- Body of the linear module that carries a robot's column along a bench, in mist. 100 a year.
- Datum: middle of the underside at the idle end; x along, y across (left is +), z up.
- Bench: M6 from below, y ±56, x 115 to 1,115, pitch 200.
- Two rails, 15 wide, on z 12 at y ±39, x 14 to 1,134; M4 every 60 from x 34.
- Bearing blocks on z 12, centred in line with the rails' inner edges: M5 at x 7, y ±39; x 1,143 and 1,159, y ±40.
- End plates: M4 at y ±44.5, z 7 and y ±61, z 41. The drive plate lies at x 1,223, with 4 mm dowels at y ±53, z 7.
- Side covers: inner faces y ±65.5, above z 31.5, outside flush at ±67.5. M3 for covers and sensors at z 42.
- Bracket and earth: M4, left, z 24, x 1,160, 1,186, 1,210.
- Worst load: 3.6 kN lifting a rail at one guide block.

The section is constant over 1.2 m, so I extrude it in 6063-T6. At 100 a year a die costs less than milling this channel out of plate. Feet, rail seats, shoulders and both ends are milled afterwards, because the rails copy any error in their seats.

- Shoulders 2.5 mm high at y ±31.5 locate the rails and centre the bearing blocks.
- Under the rail screws the base is 12 mm thick, with M4 threads 7.5 mm deep. If one screw takes the whole 3.6 kN, it sees 3,600 / 8.78 = 410 MPa, which class 8.8 stands.
- Between the rails nothing bears on the floor, so it thins to 2 mm.
- The walls are 4 mm thick up to z 30, then step in by 2 mm, so that the covers lie flush.
- A bead along each wall's top gives the end plates' upper M4 and the side M3 enough metal.

CAD program (build123d, mm):

```python
"""Floor base. Here x counts from the outside of the 12 mm idle end plate, so places along the body are 12 more than in the brief."""

import math
from typing import NamedTuple
from build123d import *

class BallScrew(NamedTuple):
    d: float
    nut_d: float
    flange_d: float
    flats: float
    circle: float
    bolt: int


class Series(NamedTuple):
    name: str
    width: float
    height: float
    axis: float  # height of the ball screw
    gauge: float  # from the middle to each rail
    seam: float  # step in the base under the side cover
    wall_top: float
    port: tuple  # upper screws of the end plates
    idler_screws: float  # across the floating block
    screw_line: float  # height of the side covers' screws and of the sensors
    screw: BallScrew


class Motor(NamedTuple):
    name: str
    frame: float
    bolts: float
    bolt: int
    pilot: float
    flange: float
    flute: float
    shaft: float
    shaft_length: float
    front: float
    stack: float
    rear: float
    cap: float
    brake: float  # length of the brake under the cap


class Module(NamedTuple):
    name: str
    series: Series
    length: float  # of the base profile
    at: float  # where the carriage stands
    stroke: tuple  # ends 10 short of the buffers
    idler_at: float  # screws of the floating block
    rail: tuple  # start and length: from block to block
    mounts: tuple  # M6 holes in the underside
    sensor_sides: tuple  # near limit, home, far limit
    earth: tuple  # the earth screw in the +y wall
    motor: Motor


class Chain(NamedTuple):
    name: str
    pitch: float
    height: float
    width: float
    cheek: float
    bar: float
    radius: float
    links: int
    closed: bool


SCREW_16 = BallScrew(d=16, nut_d=28, flange_d=48, flats=40, circle=38, bolt=5)  # DIN 69051 nut
SCREW_20 = BallScrew(d=20, nut_d=36, flange_d=58, flats=44, circle=47, bolt=6)  # DIN 69051 nut
WIDE = Series("Wide", width=135, height=65, axis=43.5, gauge=39, seam=30, wall_top=46, port=(61, 41), idler_screws=78, screw_line=42, screw=SCREW_20)
NARROW = Series("Narrow", width=120, height=68, axis=38.5, gauge=35, seam=24, wall_top=61, port=(54, 57), idler_screws=80, screw_line=40, screw=SCREW_16)
NEMA_34 = dict(frame=86, bolts=69.6, bolt=6, pilot=73, flange=10, flute=15, shaft=14, shaft_length=32)
FLOOR_MOTOR = Motor("Floor motor", **NEMA_34, front=14, stack=68, rear=16, cap=12, brake=0)
ARM_MOTOR = Motor("Arm motor", **NEMA_34, front=14, stack=91, rear=16, cap=12, brake=0)
LIFT_MOTOR = Motor("Lift motor", **NEMA_34, front=22, stack=100, rear=18, cap=32, brake=19)
FLOOR = Module("Floor", WIDE, length=1223, at=126, stroke=(126, 1046), idler_at=19, rail=(26, 1120), mounts=tuple(range(127, 1200, 200)), sensor_sides=(1, 1, -1), earth=(1198, 24), motor=FLOOR_MOTOR)
COLUMN = Module("Column", NARROW, length=820, at=453, stroke=(143, 643), idler_at=36, rail=(43, 700), mounts=tuple(range(50, 220, 52)), sensor_sides=(1, 1, 1), earth=(75, 18), motor=LIFT_MOTOR)
ARM = Module("Arm", NARROW, length=832, at=452, stroke=(155, 655), idler_at=48, rail=(55, COLUMN.rail[1]), mounts=tuple(range(50, 270, 52)), sensor_sides=(-1, -1, -1), earth=(48, 18), motor=ARM_MOTOR)
ARM_CHAIN = Chain("Arm chain", pitch=36, height=26, width=49, cheek=5.5, bar=3, radius=48, links=26, closed=False)
PITCH = {3: 0.5, 4: 0.7, 5: 0.8, 6: 1, 8: 1.25}
TAP_DRILL = {3: 2.5, 4: 3.3, 5: 4.2, 6: 5, 8: 6.8}
CLEARANCE = {3: 3.4, 4: 4.5, 5: 5.5, 6: 6.6, 8: 9}
COUNTERBORE = {4: 8, 5: 9.5, 6: 11}
COUNTERSINK = 2.24  # head of ISO 10642, in diameters
DRILL_POINT = 0.6  # of 118 degrees, in radii
LEAD_IN = 0.5
PRESS = 0.02
SMALL_DOWEL = 4
REAM_ROOM = 0.6
DOWEL_FLOAT = 1
BELLY, BELLY_DEPTH = 65, 1  # recess between the feet
GROOVE_INSET, GROOVE_WIDTH, GROOVE_DEPTH = 11.5, 4, 1.5  # the mounting holes lie on these grooves
TRIM_LINE, TRIM_WIDTH, TRIM_DEPTH = 8, 2, 1
FLOOR_TOP, SEAT, WALL = 3, 12, 4
SHOULDER = 2.5  # the rails lie against it
SEAT_EDGE = 47
DECK, UNDERCUT = 2, 3.5  # in column and arm a deck closes the floor to a box against twist
HATCH = (370, 545, 105, 8.5)  # ends, width and corner of the gap in the tall walls' beads that lets the saddle in
END_DOWEL = (53, 7)  # reamed in a jig that sits on the rail seats and their shoulders
RIB = (34.5, 43.5, 2)  # thickens a tall wall where screws go in
LOW_PORT, PORT_BEAD = (44.5, 7), 4
DIE_RADIUS = 0.4
COVER_WALL = 2
COVER_FIRST, COVER_SECOND, COVER_PITCH = 38, 90, 102
END = 12  # end plates
RAIL = 15
RAIL_PITCH = 60
FIXED_INSET = 72
FIXED_SCREWS = 16
SUPPORT_SCREWS = 80
FLAG_LENGTH = 24
SENSOR_EARS = 19
HOME_AT = 16
OVERRUN = 0.5
TONGUE_HOLE = 13
TONGUE_SCREWS = 20
TRAY_LEFT = -404
TRAY_WIDTH = 56
TRAY_SCREWS = (21, 778)
ARM_CHAIN_FIXED = 315
FLOOR_SCREWS = ((1172, 24), (1222, 24))
PX = (1, 0, 0)
PY = (0, 1, 0)
PZ = (0, 0, 1)
NX = (-1, 0, 0)
NY = (0, -1, 0)
SIDES = (-1, 1)


class Holes(NamedTuple):
    """Like holes in one face. kind: drilled, tapped, counterbored, countersunk (size: the screw's), reamed, bored or slotted."""
    name: str
    kind: str
    size: float
    points: list
    normal: tuple
    depth: float
    blind: bool = False
    sink: float = 0
    reach: float = 0  # of the drill in a blind hole that ends in its point
    along: tuple = PX  # the long way of a slot


def on(point, normal):
    return Location(Plane(point, z_dir=normal))


def rectangle(x0, x1, y0, y1, radius=0):
    return [(x0, y0, radius), (x1, y0, radius), (x1, y1, radius), (x0, y1, radius)]


def mirrored(half):
    """A whole outline from its right half, given from the bottom up."""
    return half + [(-x, y, radius) for x, y, radius in reversed(half)]


def outline(corners):
    """A sketch through corners (x, y, radius)."""
    if sum(a[0] * b[1] - b[0] * a[1] for a, b in zip(corners, corners[1:] + corners[:1])) < 0:
        corners = corners[::-1]
    with BuildSketch() as face:
        Polygon(*[c[:2] for c in corners], align=None)
        for radius in sorted({c[2] for c in corners} - {0}):
            spots = [c[:2] for c in corners if c[2] == radius]
            fillet([v for v in face.vertices() if any(math.dist((v.X, v.Y), p) < 1e-4 for p in spots)], radius)
    return face.sketch


def drill_depth(holes):
    """Of a blind hole that is tapped or reamed."""
    return holes.reach or holes.depth + (2.5 * PITCH[holes.size] if holes.kind == "tapped" else REAM_ROOM)


def cut(holes):
    """Cuts a set of holes in the piece that is being built."""
    r, depth = holes.size / 2, holes.depth
    if holes.kind == "tapped" and holes.blind:
        core = TAP_DRILL[holes.size] / 2
        wall = [(r, 0), (r, -depth), (core, -depth), (core, -drill_depth(holes))]
    elif holes.kind == "counterbored":
        head, shank = COUNTERBORE[holes.size] / 2, CLEARANCE[holes.size] / 2
        wall = [(head, 0), (head, -holes.sink), (shank, -holes.sink), (shank, -depth)]
    elif holes.kind == "countersunk":
        head, shank = COUNTERSINK * r, CLEARANCE[holes.size] / 2
        wall = [(head, 0), (shank, shank - head), (shank, -depth)]
    elif holes.kind == "reamed" and holes.blind and not holes.reach:
        wall = [(r + LEAD_IN, 0), (r, -LEAD_IN), (r, -depth), (r - 0.1, -depth), (r - 0.1, -drill_depth(holes))]
    elif holes.kind in ("reamed", "bored"):
        wall = [(r + LEAD_IN, 0), (r, -LEAD_IN), (r, -depth)]
    else:
        wall = [(r, 0), (r, -depth)]
    with BuildPart(mode=Mode.PRIVATE) as tool:
        with BuildSketch(Plane.XZ):
            Polygon((0, wall[-1][1] - DRILL_POINT * wall[-1][0] * bool(holes.reach)), *wall[::-1], (0, 0), align=None)
        revolve(axis=Axis.Z)
    with Locations(*[on(point, holes.normal) for point in holes.points]):
        add(tool.part, mode=Mode.SUBTRACT)


def cut_slot(slot):
    with BuildPart(mode=Mode.PRIVATE) as tool:
        with BuildSketch():
            SlotCenterToCenter(DOWEL_FLOAT, slot.size)
        extrude(amount=-slot.depth)
        with BuildSketch():
            SlotCenterToCenter(DOWEL_FLOAT, slot.size + 2 * LEAD_IN)
        extrude(amount=-LEAD_IN, taper=45)
    with Locations(Plane(slot.points[0], x_dir=slot.along, z_dir=slot.normal)):
        add(tool.part, mode=Mode.SUBTRACT)


def drill(table):
    for holes in table.values():
        (cut_slot if holes.kind == "slotted" else cut)(holes)


def hole_table(*sets):
    return {holes.name: holes for holes in sets if holes.points}


def motor_end(m):
    return END + m.length


def fixed_at(m):
    return motor_end(m) - FIXED_INSET


def sensors_at(m):
    """Place and side of the near limit, home and far limit sensor."""
    trip = FLAG_LENGTH / 2 + OVERRUN
    return list(zip((m.stroke[0] - trip, m.stroke[0] + HOME_AT, m.stroke[1] + trip), m.sensor_sides))


def rail_holes(length):
    count = int((length - 12) // RAIL_PITCH) + 1
    return [length / 2 + (k - (count - 1) / 2) * RAIL_PITCH for k in range(count)]


def cover_screws(m):
    return [COVER_FIRST, *range(COVER_SECOND, motor_end(m) - 20, COVER_PITCH)]


def sensor_screws(m, side):
    return [x + k * SENSOR_EARS / 2 for x, s in sensors_at(m) if s == side for k in SIDES]


def tray_holes():
    """In the tray's floor: its own screws, then those of the chain."""
    chain = ARM_CHAIN_FIXED + ARM_CHAIN.height / 2 + TONGUE_HOLE - TRAY_LEFT
    return [(x, (TRAY_WIDTH + k * TONGUE_SCREWS) / 2) for x in (*TRAY_SCREWS, chain) for k in SIDES]


def bracket_screws(m):
    """Places on a module's +y side for the chain tray or the floor bracket"""
    if m == ARM:
        return [(ARM.at - TRAY_LEFT - x, z) for x, z in tray_holes()]
    return FLOOR_SCREWS if m == FLOOR else ()


def floor_room(s):
    """Right half of the room between the rails, up to the shoulder."""
    rail = s.gauge - RAIL / 2
    return [(rail + UNDERCUT, FLOOR_TOP, 2), (rail + UNDERCUT, SEAT - SHOULDER, 2), (rail - SHOULDER, SEAT - SHOULDER, 1)]


def base_voids(s):
    roof = (s.gauge - RAIL / 2 - SHOULDER, SEAT + SHOULDER - DECK, 1)
    return [mirrored(floor_room(s) + [roof])] * (s == NARROW)


def base_section(s, stock=0):
    """As it leaves the die, the profile has stock on its feet, its rail seats and their shoulders."""
    half, r = s.width / 2, DIE_RADIUS
    groove, wall, rail = half - GROOVE_INSET, half - COVER_WALL, s.gauge - RAIL / 2
    bead = (s.port[0] - PORT_BEAD, s.port[1] - PORT_BEAD)
    low, high = TRIM_LINE - TRIM_WIDTH / 2, TRIM_LINE + TRIM_WIDTH / 2
    underside = [(BELLY / 2, BELLY_DEPTH, r), (BELLY / 2, -stock, stock), (groove - GROOVE_WIDTH / 2, -stock, stock), (groove - GROOVE_WIDTH / 2, GROOVE_DEPTH, r),
                 (groove + GROOVE_WIDTH / 2, GROOVE_DEPTH, r), (groove + GROOVE_WIDTH / 2, -stock, stock), (half, -stock, stock)]
    outside = [(half, low), (half - TRIM_DEPTH, low), (half - TRIM_DEPTH, high), (half, high), (half, s.seam), (wall, s.seam), (wall, s.wall_top)]
    face = half - WALL
    rib = [(face, RIB[1]), (face - RIB[2], RIB[1]), (face - RIB[2], RIB[0]), (face, RIB[0])] * (s == NARROW)
    inside = [(bead[0], s.wall_top), bead, (face, bead[1]), *rib, (face, SEAT)]
    seat = [(SEAT_EDGE, SEAT, 0), (SEAT_EDGE, SEAT + stock, 0)] * bool(stock) + [(rail + stock, SEAT + stock, 0), (rail + stock, SEAT + SHOULDER, stock)]
    trough = [(rail - SHOULDER, SEAT + SHOULDER, r), *floor_room(s)[::-1]] * (s == WIDE)
    return mirrored(underside + [(*p, r) for p in outside + inside] + seat + trough)


def base_holes(m):
    s = m.series
    half, wall = s.width / 2, s.width / 2 - COVER_WALL
    supports = [(m.idler_at, s.idler_screws)] + [(fixed_at(m) + k * FIXED_SCREWS / 2, SUPPORT_SCREWS) for k in SIDES]
    ports = [(k * y, z) for y, z in (LOW_PORT, s.port) for k in SIDES]
    side_depth = WALL if s == NARROW else wall - s.port[0] + PORT_BEAD
    return hole_table(
        Holes("rails", "tapped", 4, [(m.rail[0] + x, k * s.gauge, SEAT) for k in SIDES for x in rail_holes(m.rail[1])[::k]], PZ, 7.5, blind=True),
        Holes("supports", "tapped", 5, [(x, k * span / 2, SEAT) for x, span in supports for k in SIDES], PZ, SEAT),
        Holes("mounts", "tapped", 6, [(x, k * (half - GROOVE_INSET), SEAT) for k in SIDES for x in m.mounts[::k]], PZ, SEAT),
        Holes("centre holes", "drilled", 5, [(x, 0, FLOOR_TOP) for x in (m.mounts[0], m.mounts[-1]) if m == ARM], PZ, FLOOR_TOP - BELLY_DEPTH),
        Holes("left side", "tapped", 3, [(x, wall, s.screw_line) for x in cover_screws(m) + sensor_screws(m, 1)], PY, side_depth),
        Holes("right side", "tapped", 3, [(x, -wall, s.screw_line) for x in cover_screws(m) + sensor_screws(m, -1)], NY, side_depth),
        Holes("bracket", "tapped", 4, [(x, half if z < s.seam else wall, z) for x, z in bracket_screws(m)], PY, WALL),
        Holes("earth", "tapped", 4, [(m.earth[0], half, m.earth[1])], PY, WALL),  # its thread is left bare
        Holes("idle end", "tapped", 4, [(END, *p) for p in ports], NX, 10, blind=True),
        Holes("motor end", "tapped", 4, [(motor_end(m), *p) for p in ports], PX, 10, blind=True),
        Holes("dowels", "reamed", SMALL_DOWEL - PRESS, [(motor_end(m), k * END_DOWEL[0], END_DOWEL[1]) for k in SIDES], PX, 8, blind=True, reach=8))


HATCH_OUTLINE = rectangle(HATCH[0], HATCH[1], -HATCH[2] / 2, HATCH[2] / 2, HATCH[3])
m = FLOOR

with BuildPart() as base:
    with BuildSketch(Plane.YZ.offset(END)):
        add(outline(base_section(m.series)))
        for void in base_voids(m.series):
            add(outline(void), mode=Mode.SUBTRACT)
    extrude(amount=m.length)
    if m.series == NARROW:
        with BuildSketch(Plane.XY.offset(NARROW.wall_top)):
            add(outline(HATCH_OUTLINE))
        extrude(amount=-2 * PORT_BEAD, mode=Mode.SUBTRACT)
    drill(base_holes(m))

result = base.part
```
